One person hauls a 20.5 kg underwater vehicle out of the sea by this grip on its tail, so it takes 200 N upward and some sideways pull, in salt water, on 25 vehicles a year. The plastic tail offers two flat-floored slots, 12.4 mm wide, each with an M4 insert: taking the front insert and its floor as datum, the rear insert lies 111 mm aft and its floor 8 mm lower, and the slots run from -9 to 19.5 mm and from 84 to 120 mm. Between the slots the tail's skin stands up to 5 mm above the datum floor, and fingers in a thin glove must pass under the grip.

The shape is flat, so I cut it by laser from 12 mm 6061-T6 plate and mill the loop down to 6 mm from both sides. The feet keep the full 12 mm. They fill the slots with 0.2 mm a side, and their flanks take a sideways pull that would otherwise bend the screws.

The grip bar is 8 mm high, with its underside 29.5 mm above the datum floor, which leaves at least 24 mm over the skin for fingers. Taken as a beam on the two screws, it sees 200 x 111 / 4 = 5,550 N mm, about 90 MPa in a 6 x 8 section with rounded edges. That is a third of yield.

The loop's edges have a 1 mm radius for the hand, and start 4 mm above the feet. Each foot is 7 mm high with a 4.5 mm hole. Hard anodising protects it from the sea.

The model, in CadQuery:

```python
"""Rear handle, with y aft and z up.

Its origin is the middle of the front foot's lower front edge: on the datum floor, 6 mm ahead of the front insert.
The stations and heights below count from the vehicle's nose and axis, where that insert's mouth is at (1037, 69).
"""

import cadquery as cq

HANDLE_T = 6
REAR_SEATS = ((1037, 69), (1148, 61))  # station of each screw and height of its seat
REAR_FOOT_W, REAR_FOOT_H, REAR_EDGE, REAR_EDGE_ABOVE = 12, 7, 1, 4  # the edges are round from this far above the feet
REAR_HANDLE = ((1031, 69), (1031, 76), (1044, 76, 3), (1051, 106.5, 10), (1116, 106.5, 18), (1135, 68, 4), (1154, 68),
               (1154, 61), (1127, 61), (1110, 98.5, 10), (1057, 98.5, 4), (1052.3, 69))
SCREW_HOLE_D = 4.5

Y0, Z0 = REAR_HANDLE[0]
SEATS = [(y - Y0, z - Z0) for y, z in REAR_SEATS]


def outline(width):
    """The rear handle's outline with sharp corners, as a plate about the middle plane."""
    points = [(c[0] - Y0, c[1] - Z0) for c in REAR_HANDLE]
    return cq.Workplane("YZ", origin=(-width / 2, 0, 0)).polyline(points).close().extrude(width)


def rear_feet(plate, above=0):
    """A plate of the rear handle as far as a height above its feet."""
    zone = (
        cq.Workplane("YZ", origin=(-REAR_FOOT_W, 0, 0))
        .pushPoints(SEATS)
        .rect(60, 2 * (REAR_FOOT_H + above))
        .extrude(2 * REAR_FOOT_W)
    )
    return plate.intersect(zone)


plate = outline(HANDLE_T)
for corner in REAR_HANDLE:
    if len(corner) > 2:
        y, z, radius = corner
        plate = plate.edges(cq.selectors.NearestToPointSelector((0, y - Y0, z - Z0))).fillet(radius)

handle = (
    plate.faces("<X or >X").edges().fillet(REAR_EDGE)
    .union(rear_feet(plate, REAR_EDGE_ABOVE))
    .union(rear_feet(outline(REAR_FOOT_W)))
)

# screw holes, down through both feet
result = (
    handle.copyWorkplane(cq.Workplane("XY", origin=(0, 0, REAR_FOOT_H)))
    .pushPoints([(0, y) for y, z in SEATS])
    .hole(SCREW_HOLE_D)
)
```
